Small connecting links inside the digits of a prosthetic hand turn on this part. Each link is nickel silver, 1.5 mm thick, with a reamed eye of 2.03 mm, and lies in a 2 mm slot of a nylon tongue. Measured inward from the tongue's side face, the slot runs from 1.6 to 3.6 mm. The part crosses it in a 1.97 mm hole; in the fingertip piece the nylon ends 4.8 mm from that face, and a spring's coil, which must not be touched, passes at 5.1 mm. Load: up to 250 N across the slot, if an index finger alone is blocked. Water and sweat reach the joint. A hand has ten such places, so 1,500 are needed a year.

A plain headless pin is enough here, since a press fit in the nylon keeps it in place. It is 2.5 mm across, which gives the link 0.03 mm of play in an eye of 2.53 mm and a press fit in a 2.47 mm hole. Its outer end is knurled, so it doesn't creep out.

The length is 5 mm, from the tongue's face to just short of the spring. In the fingertip piece that gives it 1.6 mm of nylon on one side of the slot and 1.2 mm on the other. A 2 mm pin would fit the present holes, but at 250 N the shorter side would see 125 ÷ (2 × 1.2 mm) = 52 MPa, past its yield, so a finger blocked that hard could widen the hole. The pin already uses all the length there is, so it is thicker instead. At 2.5 mm across it gives 125 ÷ (2.5 × 1.2 mm) = 42 MPa, below the nylon's yield of about 48 MPa. The steel bends with 125 N × 1.3 mm ÷ 1.53 mm³ = 106 MPa, below its yield of about 240 MPa.

The designers of the pieces round it are asked for holes 0.5 mm larger: 2.47 mm in the nylon, 2.53 mm in the link's eye, and 2.8 mm in the cheek of the phalanx next to the knuckle, through which the knuckle's pin is pressed in.

303 stainless cuts cleanly from ground bar, but its sulphur lets salty sweat pit it. The pin is cut from 316 bar instead, which is slower to machine but stands sweat better. Both ends have 0.2 mm chamfers to start the press fit.

The model, in build123d:

```python
"""Link pin, of 316 stainless. Z runs from its inner end out to the tongue's face; the knurl, on the outer 1.4 mm, isn't modelled."""

from build123d import *

LINK_PIN_D = 2.5  # at 2 the nylon beside the slot would yield under 250 N
LINK_PIN_L = 5
PIN_EDGE = 0.2


def outline(*runs):
    """A face inside runs of points: a spline through each run, and straight lines between the runs."""
    edges = [Edge.make_spline([Vector(p) for p in run]) for run in runs if len(run) > 1]
    edges += [Edge.make_line(a[-1], b[0]) for a, b in zip(runs, runs[1:] + runs[:1])]
    face = Face(Wire(edges))
    return face if face.normal_at().Z > 0 else -face


def polygon(*points):
    return outline(*([p] for p in points))


def round_piece(profile):
    """A solid of revolution about Z inside a profile of (radius, height)."""
    with BuildPart() as piece:
        with BuildSketch(Plane.XZ):
            add(polygon((0, profile[0][1]), *profile, (0, profile[-1][1])))
        revolve(axis=Axis.Z)
    return piece.part


def dowel_profile(d, length, edge): return [(d / 2 - edge, 0), (d / 2, edge), (d / 2, length - edge), (d / 2 - edge, length)]


d = LINK_PIN_D
length = LINK_PIN_L
edge = PIN_EDGE

result = round_piece(dowel_profile(d, length, edge or d / 10))
```
